In a wafer elevator, a level bracket holds the ball screw's thrust bearings and carries motor and brake. Positions (x, y) in mm are from the middle of the frame's front; heights are from the bracket's underside.

- Bearings: two 8 x 22 x 7 at (-46, 42), lowest face at 2.7. A cap on four M3, 24 square, holds them down. Thrust is 700 N if the drive jams.
- Front: a groove 12.85 high, floor at y 8.5; M5 screws at x -69 and 19.5, 6.35 up.
- Right: a rib's side at x 36.5; M5 screw at y 32, as high. Past y 44 a carriage runs from x 30.
- Back: a post at (-30, 143), M5.
- On top: motor mount, four M4, 47.14 square about (-46, 102), to slide 4 along y; brake mount, M4 at (-70.75, 53) and (-21.25, 31), 4 mm dowels at the opposite corners.
- At (0, 90) a screw with a 12 mm washer rises 7.6 into the bracket; a key must reach it from above.
- Below, at (-10, 31): a urethane bumper, 10 x 6 on an M4 stud, stops the carriage's arm; to be crushed 0.5 at most.
- Wiring: connector bracket on top, M4 at (-5, 141) and (17, 141); cable ties on top, M3 at (-3, 70) and (23, 70); earth lugs, M4, on top at (21, 90) and below at (6, 132).
- Cover: M3 screws, 6.35 up, in the left edge (x -76.2) at y 64 and 140 and in the back edge (y 152.4) at x -55 and 6. It hangs on two M3 shoulder screws in the back edge, as high, at x -68 and 19.
- 200 a year.

This bracket places both the thrust bearings and the brake on the screw's axis, so bearing seat, dowel holes and the edges that butt on the frame are cut in one set-up. It is 6061-T6 plate, 12.7 mm thick to fit the groove, anodised with seats and threads masked.

The bearings sit in a 22 mm bore 10 mm deep, on a shelf 2.7 mm thick round an 18 mm hole. In shear the shelf sees 700/(π × 22 × 2.7) = 3.8 MPa.

The plate reaches back to the post, so thrust is carried at both ends and hardly tilts the screw. Taken as a beam from groove to post, it bends with 700 × 33 × 101/134 = 17.4 N m. Across the bearing bore that is 7.9 MPa.

Four slots let the motor mount slide to tension the belt; their screw heads are sunk from below. An 18 mm hole clears the shaft's screw and washer and admits the key. The bumper stands in a pocket 5.5 mm deep, so metal meets after 0.5 mm of crush.

CAD program (FreeCAD, mm):

```python
"""Drive bracket."""

import math
import FreeCAD as App
import Part
from FreeCAD import Vector

PITCH = {2.5: 0.45, 3: 0.5, 4: 0.7, 5: 0.8, 6: 1}
TAP_DRILL = {2.5: 2.05, 3: 2.5, 4: 3.3, 5: 4.2, 6: 5}
CLEAR = {2: 2.4, 2.5: 2.7, 3: 3.4, 4: 4.5, 5: 5.5, 6: 6.6}
LONG_M5 = (5, 13)
DEEP_M5 = (5, 14)
SHORT_M3 = (3, 6.5)
LONG_M3 = (3, 8)
DOWEL_PRESS = (3.98, 5.5)
EDGE_BREAK = 0.4
LEAD_IN = 0.6
WIDTH = 152.4
DEPTH = 152.4
LIFT_Y = 90  # the lift's axis
MAIN_T = 10
RIB_X = 46
BRACKET_SCREW_X = (-69, 19.5)
RIB_T = 19
RIB_CROSS_Y = 32
BRACKET_Z, BRACKET_T, BRACKET_RIGHT, BRACKET_TAB_Y, BRACKET_TAB_R = 275, 12.7, 28, 41, 4.5
BRACKET_MID, BRACKET_TOP = BRACKET_Z + BRACKET_T / 2, BRACKET_Z + BRACKET_T
BRACKET_GROOVE = 1.5
ACCESS_D = 18
BRACKET_Y = MAIN_T - BRACKET_GROOVE
REAR_POST = (-30, 143)
STOP_X = -10
STOP_Y = 31
BUMPER_H = 6
BUMPER_SEAT_D, BUMPER_CRUSH = 13, 0.5  # in a crash a bumper gives so far, and the arm then meets metal
BUMPER_SINK = BUMPER_H - BUMPER_CRUSH
SCREW_X = -46
SCREW_Y = 42
THRUST_BEARING = (8, 12.5, 22, 7)
THRUST_POCKET, THRUST_RELIEF_D = 10, 18
CAP_HOLES = 24
BELT_PITCH = 3
BELT_TEETH = 64
PULLEY_TEETH = 24
BELT_CENTRES = (BELT_TEETH - PULLEY_TEETH) * BELT_PITCH / 2
MOTOR_Y = SCREW_Y + BELT_CENTRES
MOTOR_HOLES = 47.14
TENSION_TRAVEL, TENSION_RECESS = 4, (9.5, 5.3)
BRAKE_FEET = (49.5, 22)
SOCKET_X = 6
ANGLE_GAP = 0.4
ANGLE_SCREW_Y, ANGLE_SCREW_SPAN = -11, 22
EARTH_X = 21
EARTH_Y = 90
BOND_X = 6
BOND_Y = 132
BRACKET_TIE_X, BRACKET_TIE_Y = (-3, 23), 70
HANGER_X = (-68, 19)
COVER_LEFT_Y, COVER_UPPER_X = (64, 140), (-55, 6)  # screws into the drive bracket
UP = (0, 0, 1)
DOWN = (0, 0, -1)
LEFT = (-1, 0, 0)
BACK = (0, 1, 0)
FRONT = (0, -1, 0)


def ring_of(circle, count, z=0, start=0, about=(0, 0)):
    """Points on a bolt circle."""
    turns = [math.radians(start + 360 * k / count) for k in range(count)]
    return [Vector(about[0] + circle / 2 * math.cos(t), about[1] + circle / 2 * math.sin(t), z) for t in turns]


def square_of(side, z=0, about=(0, 0)):
    """The corners of a bolt square."""
    return ring_of(side * math.sqrt(2), 4, z, 45, about)


def local(spots, origin):
    """Points of the product, as seen from a piece's origin."""
    return [Vector(spot) - origin for spot in spots]


def drill(spots, way, d, depth):
    return [Part.makeCylinder(d / 2, depth, Vector(spot), Vector(way)) for spot in spots]


def tap(spots, way, d, depth):
    """Blind threads, drilled three pitches deeper."""
    return drill(spots, way, d, depth) + drill(spots, way, TAP_DRILL[d], depth + 3 * PITCH[d])


def bore(spot, way, d, depth):
    """A seat with a lead-in at its mouth."""
    return drill([spot], way, d, depth) + [Part.makeCone(d / 2 + LEAD_IN, d / 2, LEAD_IN, Vector(spot), Vector(way))]


LIFT, SCREW, MOTOR = (0, LIFT_Y), (SCREW_X, SCREW_Y), (SCREW_X, MOTOR_Y)
BRACKET_AT = Vector(0, 0, BRACKET_Z)
ANGLE_AT = Vector(SOCKET_X, DEPTH - ANGLE_GAP, BRACKET_TOP)
RIB_CROSS_SCREW = [(RIB_X - RIB_T / 2, RIB_CROSS_Y, BRACKET_MID)]
BRACKET_SCREWS = [(x, BRACKET_Y, BRACKET_MID) for x in BRACKET_SCREW_X]
REAR_POST_SCREW = [(*REAR_POST, BRACKET_Z)]
BUMPERS = [(STOP_X, STOP_Y, BRACKET_Z + BUMPER_SINK)]
CAP_SCREWS = square_of(CAP_HOLES, BRACKET_TOP, SCREW)
BRAKE_MOUNT_SCREWS = [(SCREW_X + a * BRAKE_FEET[0] / 2, SCREW_Y - a * BRAKE_FEET[1] / 2, BRACKET_TOP) for a in (-1, 1)]
BRAKE_DOWELS = [(SCREW_X + a * BRAKE_FEET[0] / 2, SCREW_Y + a * BRAKE_FEET[1] / 2, BRACKET_TOP) for a in (-1, 1)]
ANGLE_SCREWS = [ANGLE_AT + Vector(a * ANGLE_SCREW_SPAN / 2, ANGLE_SCREW_Y, 0) for a in (-1, 1)]
EARTH_SCREWS = [(EARTH_X, EARTH_Y, BRACKET_TOP), (BOND_X, BOND_Y, BRACKET_TOP)]  # the second goes in from below
BRACKET_TIES = [(x, BRACKET_TIE_Y, BRACKET_TOP) for x in BRACKET_TIE_X]
COVER_UPPER_SCREWS = {LEFT: [(-WIDTH / 2, y, BRACKET_MID) for y in COVER_LEFT_Y],
                      BACK: [(x, DEPTH, BRACKET_MID) for x in COVER_UPPER_X]}
HANGERS = [(x, DEPTH, BRACKET_MID) for x in HANGER_X]


def tension_slots(width, depth):
    r, half = width / 2, TENSION_TRAVEL / 2
    slots = []
    for spot in square_of(MOTOR_HOLES, 0, MOTOR):
        a, b = spot + Vector(r, -half, 0), spot + Vector(r, half, 0)
        c, d = spot + Vector(-r, half, 0), spot + Vector(-r, -half, 0)
        outline = Part.Wire([
            Part.LineSegment(a, b).toShape(),
            Part.Arc(b, spot + Vector(0, half + r, 0), c).toShape(),
            Part.LineSegment(c, d).toShape(),
            Part.Arc(d, spot - Vector(0, half + r, 0), a).toShape(),
        ])
        slots.append(Part.Face(outline).extrude(Vector(0, 0, depth)))
    return slots


tab = RIB_X - RIB_T / 2
plan = [(-WIDTH / 2, BRACKET_Y), (tab, BRACKET_Y), (tab, BRACKET_TAB_Y), (BRACKET_RIGHT, BRACKET_TAB_Y),
        (BRACKET_RIGHT, DEPTH), (-WIDTH / 2, DEPTH)]
outline = Part.makePolygon([Vector(x, y, 0) for x, y in plan + plan[:1]])
bracket = Part.Face(outline).extrude(Vector(0, 0, BRACKET_T))

corners = [e for e in bracket.Edges
           if abs(e.CenterOfMass.z - BRACKET_T / 2) < 0.01
           and e.CenterOfMass.y > MAIN_T and e.CenterOfMass.x < tab - 1]
bracket = bracket.makeFillet(BRACKET_TAB_R, corners)

# the outlines of the bottom and the top face
rims = [e for e in bracket.Edges if abs(e.CenterOfMass.z - BRACKET_T / 2) > 1]
bracket = bracket.makeChamfer(EDGE_BREAK, rims)

cuts = bore((*SCREW, BRACKET_T), DOWN, THRUST_BEARING[2], THRUST_POCKET)  # H7
cuts += drill([(*SCREW, 0)], UP, THRUST_RELIEF_D, BRACKET_T)
cuts += drill([(*LIFT, 0)], UP, ACCESS_D, BRACKET_T)  # for the shaft screw and its key
cuts += drill([(STOP_X, STOP_Y, 0)], UP, BUMPER_SEAT_D, BUMPER_SINK)
for width, depth in ((CLEAR[4], BRACKET_T), TENSION_RECESS):  # the motor mount slides to tension the belt
    cuts += tension_slots(width, depth)
cuts += drill(local(REAR_POST_SCREW, BRACKET_AT), UP, CLEAR[5], BRACKET_T)
cuts += tap(local(BRACKET_SCREWS, BRACKET_AT), BACK, *DEEP_M5)
cuts += tap(local(RIB_CROSS_SCREW, BRACKET_AT), LEFT, *LONG_M5)
cuts += tap(local(CAP_SCREWS + BRACKET_TIES, BRACKET_AT), DOWN, *SHORT_M3)
cuts += drill(local(BRAKE_MOUNT_SCREWS + ANGLE_SCREWS + EARTH_SCREWS, BRACKET_AT), DOWN, 4, BRACKET_T)  # M4 through
cuts += drill(local(BUMPERS, BRACKET_AT), UP, 4, BRACKET_T)  # M4 through
cuts += drill(local(BRAKE_DOWELS, BRACKET_AT), DOWN, *DOWEL_PRESS)
cuts += tap(local(HANGERS, BRACKET_AT), FRONT, *SHORT_M3)
for way, spots in COVER_UPPER_SCREWS.items():
    cuts += tap(local(spots, BRACKET_AT), Vector(way) * -1, *LONG_M3)

result = bracket.cut(cuts).removeSplitter()
Part.show(result)
```
